To stop a compressed spring from flying when an actuator is opened, a pin ties its two plastic end cups together. The fixed cup has a floor between 3.7 and 5.3 mm from its base, with a 2.1 mm hole. The sliding cup has a 1.6 mm floor with a 3.3 mm hole, and must be caught when the inner face of that floor is 27.2 mm from the same base.

Loose, the spring pulls with 72 N. In use the sliding cup moves up the pin, whose free end then enters a 6.6 mm bore with its bottom 29.2 mm from the base. The joint is made once and never undone; 60,000 are needed a year.

A small headed pin at 60,000 a year is cold-headed from wire. C260 brass is soft enough to rivet over without crushing the plastic cup.

The shank is 3 mm, free in the sliding cup's 3.3 mm hole. It steps down to a 2 mm tail for the fixed cup. The step rests on one side of that cup's floor and the riveted end, 3.4 mm across, on the other, so riveting cannot change the length that holds the spring.

The tail is the weakest section: 72 N on 3.1 mm² is 23 MPa. The head is 5.2 mm across and 1 mm thick, small enough for the 6.6 mm bore. Its underside is at 27.2 mm and its end at 28.2 mm, which leaves 1 mm to the bottom of the bore at full stroke.

The model, in CadQuery:

```python
"""Cartridge pin. As orbitally riveted into the seat, whose base is z = 0; its head keeps the spring from flying when a cap comes off."""

import cadquery as cq

GUIDE_FLOOR = 1.6
SEAT_H = 5.3
PIN_D, PIN_END, PIN_HEAD_D, PIN_HEAD_T, TAIL_D, RIVET_D, RIVET_T = 3, 28.2, 5.2, 1, 2, 3.4, 0.7  # loose, the cartridge is 1.5 longer than fitted

under = SEAT_H - GUIDE_FLOOR
pin = (
    cq.Workplane("XY", origin=(0, 0, under - RIVET_T))
    .circle(RIVET_D / 2).extrude(RIVET_T)
    .faces(">Z").workplane()
    .circle(TAIL_D / 2).extrude(SEAT_H - under)
    .faces(">Z").workplane()
    .circle(PIN_D / 2).extrude(PIN_END - PIN_HEAD_T - SEAT_H)
    .faces(">Z").workplane()
    .circle(PIN_HEAD_D / 2).extrude(PIN_HEAD_T)
)

result = pin
```
